The wrist of a robot tilts between two fixed tines. A reducer holds it on one side; the other side needs a hollow stub axle. The wrist is already between the tines when this piece is fitted, so it can come only from outside, through the tine.

Levels run outward from the wrist's side face.

- Wrist: 39 mm H7 recess, 2 deep. Four M3 threads in its floor at radius 16, at 60, 120, 240 and 300°.
- Ball bearing 40 × 52 × 7, from level 3.5 to 10.5, in a tine seat that is open outward.
- Radial load up to 0.5 kN.
- Motor plugs pass through the middle, which needs 24 mm.
- A cable-tie mount sits on the outer end, held by one M3 screw at radius 16.5, 0°.
- The wires above need the space beyond level 15.
- 50 a year.

Everything has to enter from outside, so the bearing must travel in with the axle. I put the stop collar, 43 mm across, at the outer end. The bearing is pressed on from the inner end against it, and the pair then slides through the tine into the wrist.

That order needs diameters that shrink inward. The collar is 43 mm, the journal 40.01 and the nose just under 39, where it centres in the recess.

The 24 mm bore leaves an 8 mm wall, enough to hold four M3 screws lengthwise. Their heads are sunk 3 mm and end flush. One more M3 thread on the same end face takes the tie mount, so the wires are held close to the tilt axis, where they move least.

The piece ends at level 12.5. It is turned from 7075-T6 bar, and the holes are milled afterwards.

CAD program (build123d, mm):

```python
"""J5 trunnion."""

import math
from collections import namedtuple
from build123d import *

View = namedtuple("View", "u v w")
TOP = View(Vector(1, 0, 0), Vector(0, 1, 0), Vector(0, 0, 1))


def polar(radius, angle, about=(0, 0)):
    return about[0] + radius * math.cos(math.radians(angle)), about[1] + radius * math.sin(math.radians(angle))


def disc(d, about=(0, 0)):
    return [(*about, d / 2)]


LEAD_IN = 0.5
BEARING_FIT, SMALL_BEARING_FIT = 0.01, 0.006  # interference of a ball bearing's inner ring (k5), and of one with a bore under 10
SLIP = 0.03  # play of pilots, off the shaft
PITCH = {2.5: 0.45, 3: 0.5, 4: 0.7, 5: 0.8, 6: 1, 8: 1.25, 10: 1.5, 12: 1.75, 20: 1.5}
TAP_DRILL = {2.5: 2.05, 3: 2.5, 4: 3.3, 5: 4.2, 6: 5, 8: 6.8, 10: 8.5, 12: 10.2, 20: 18.5}
CLEARANCE = {2.5: 2.9, 3: 3.4, 4: 4.5, 5: 5.5, 6: 6.6, 8: 9}
J5_BEARING = (40, 52, 7)
J5_BEARING_AT = -29.5
J5_TRUNNION_NOSE, J5_TRUNNION_BORE, J5_TRUNNION_SCREWS = (39, 2), 24, [polar(16, a) for a in (60, 120, 240, 300)]
WRIST_HALF = 26
WRIST_MOUNT = (16.5, 0)  # on the end of the J5 trunnion


def spot(view, u, v, level):
    return view.u * u + view.v * v + view.w * level


def outline(view, circles, level, inset=0.0):
    """The closed wire round the circles, moved inward by the inset."""
    circles = [(u, v, r - inset) for u, v, r in circles]
    if len(circles) == 1:
        return Wire.make_circle(circles[0][2], Plane(spot(view, *circles[0][:2], level), x_dir=view.u * 0.6 + view.v * 0.8, z_dir=view.w))
    normals = [math.atan2(b[1] - a[1], b[0] - a[0]) - math.acos((a[2] - b[2]) / math.dist(a[:2], b[:2])) for a, b in zip(circles, circles[1:] + circles[:1])]
    on = lambda c, angle: spot(view, c[0] + c[2] * math.cos(angle), c[1] + c[2] * math.sin(angle), level)
    edges = []
    for k, c in enumerate(circles):
        start, end = normals[k - 1], normals[k]
        turn = (end - start) % math.tau if c[2] > 0 else -((start - end) % math.tau)
        edges += [Edge.make_three_point_arc(on(c, start), on(c, start + turn / 2), on(c, end)), Edge.make_line(on(c, end), on(circles[(k + 1) % len(circles)], end))]
    return Wire(edges)


def prism(view, circles, start, end, inset=0.0):
    return Solid.extrude(Face(outline(view, circles, start, inset)), view.w * (end - start))


def rods(view, spots, d, start, end):
    return [prism(view, disc(d, s), start, end) for s in spots]


Pocket = namedtuple("Pocket", "name view circles top floor island", defaults=[None])
Seat = namedtuple("Seat", "name view about d top floor lead_in", defaults=[LEAD_IN])  # bored H7, with a lead-in at its top
Holes = namedtuple("Holes", "name kind view spots d top floor")  # kind: drill, sink (flat bottom), ream, blind ream (right to the bottom) or tap
BackFace = namedtuple("BackFace", "name view d hole floor top")  # faced from behind, through the hole
SideFace = namedtuple("SideFace", "name view spots d floor top")  # faced from behind by a disc cutter that comes in from the side
Groove = namedtuple("Groove", "name view about radius wide angles top floor")  # an arc in which a stop runs; the middles of its round ends lie at these angles
Bevel = namedtuple("Bevel", "name view d top floor")  # a lead-in on the end of a round land


def groove_outline(cut, inset=0.0):
    r, (start, end) = cut.wide / 2 - inset, sorted(cut.angles)
    at = lambda angle, turn: spot(cut.view, *polar(r, angle + turn, polar(cut.radius, angle, cut.about)), cut.floor)
    sides = [[at(angle, turn) for angle in (start, (start + end) / 2, end)] for turn in (0, 180)]
    ends = [[at(angle, turn) for turn in (0, way, 180)] for angle, way in ((start, -90), (end, 90))]
    return Wire([Edge.make_three_point_arc(*points) for points in (sides[0], ends[1], sides[1][::-1], ends[0][::-1])])


def drilled(holes):
    """The drill that goes before a tap or reamer: its diameter and the level where its full diameter ends."""
    down = math.copysign(1, holes.floor - holes.top)
    if holes.kind == "tap":
        return TAP_DRILL[holes.d], holes.floor + down * 2 * PITCH[holes.d]
    return (round(holes.d - 0.2, 1), holes.floor + down) if holes.kind == "ream" else (holes.d, holes.floor)


def removed(cut):
    """The solids that a feature takes away."""
    up = math.copysign(1, cut.top - cut.floor)
    if isinstance(cut, Pocket):
        room = prism(cut.view, cut.circles, cut.top, cut.floor)
        return [room - prism(cut.view, cut.island, cut.top + up, cut.floor - up) if cut.island else room]
    if isinstance(cut, BackFace):
        return [prism(cut.view, disc(cut.d), cut.top, cut.floor)]
    if isinstance(cut, SideFace):
        return rods(cut.view, cut.spots, cut.d, cut.top, cut.floor)
    if isinstance(cut, Groove):
        return [Solid.extrude(Face(groove_outline(cut)), cut.view.w * (cut.top - cut.floor))]
    r = cut.d / 2
    if isinstance(cut, Bevel):
        corners = [(r - abs(cut.top - cut.floor) - 0.2, cut.top + up * 0.2), (r + 0.2, cut.top + up * 0.2), (r + 0.2, cut.floor - up * 0.2)]
        return [Solid.revolve(Face(Wire.make_polygon([spot(cut.view, *polar(r, 53), h) for r, h in corners])), 360, Axis((0, 0, 0), cut.view.w))]
    if isinstance(cut, Seat):
        spots, steps = [cut.about], [(r + cut.lead_in, cut.top), (r, cut.top - up * cut.lead_in), (r, cut.floor), (0, cut.floor)]
    elif cut.kind == "sink":
        spots, steps = cut.spots, [(r, cut.top), (r, cut.floor), (0, cut.floor)]
    else:
        d, end = drilled(cut)
        spots, steps = cut.spots, [(r, cut.top), (r, cut.floor), (d / 2, cut.floor), (d / 2, end), (0, end - up * d / 2 * math.tan(math.radians(20)))]
    sections = [(s, Face(Wire.make_polygon([spot(cut.view, *polar(r, 53, s), h) for r, h in dict.fromkeys([(0, cut.top), *steps])]))) for s in spots]
    return [Solid.revolve(section, 360, Axis(spot(cut.view, *s, 0), cut.view.w)) for s, section in sections]


def machine(cuts):
    """Cuts the features out of the part that is being built."""
    for cut in cuts:
        add(removed(cut), mode=Mode.SUBTRACT, clean=False)


def turned(section):
    """A half section (diameter, z) for revolve; a third number chamfers that corner."""
    corners, points = [Vector(c[0] / 2, 0, c[1]) for c in section], []
    for k, (c, p) in enumerate(zip(section, corners)):
        points += [p + (q - p).normalized() * c[2] for q in (corners[k - 1], corners[(k + 1) % len(corners)])] if len(c) > 2 else [p]
    return Face(Wire.make_polygon(points))


def journal(bearing):
    return bearing[0] + (BEARING_FIT if bearing[0] >= 10 else SMALL_BEARING_FIT)


J5_NECK = J5_BEARING[2] - J5_BEARING_AT - WRIST_HALF
J5_TRUNNION_END = J5_NECK + 2
J5_TRUNNION_SECTION = [(J5_TRUNNION_BORE, -J5_TRUNNION_NOSE[1], 0.3), (J5_TRUNNION_NOSE[0] - SLIP, -J5_TRUNNION_NOSE[1], 0.3), (J5_TRUNNION_NOSE[0] - SLIP, 2), (journal(J5_BEARING), 3), (journal(J5_BEARING), J5_NECK),
                       (J5_BEARING[0] + 3, J5_NECK), (J5_BEARING[0] + 3, J5_TRUNNION_END, 0.3), (J5_TRUNNION_BORE, J5_TRUNNION_END, LEAD_IN)]
J5_TRUNNION_CUTS = [Holes("screw seats", "sink", TOP, J5_TRUNNION_SCREWS, 6, J5_TRUNNION_END, J5_TRUNNION_END - 3), Holes("screw holes", "drill", TOP, J5_TRUNNION_SCREWS, CLEARANCE[3], J5_TRUNNION_END - 3, -2.5),
                    Holes("tie mount thread", "tap", TOP, [WRIST_MOUNT], 3, J5_TRUNNION_END, J5_TRUNNION_END - 5)]
section = J5_TRUNNION_SECTION
cuts = J5_TRUNNION_CUTS

with BuildPart() as piece:
    revolve(turned(section), axis=Axis.Z)
    machine(cuts)

result = piece.part
```
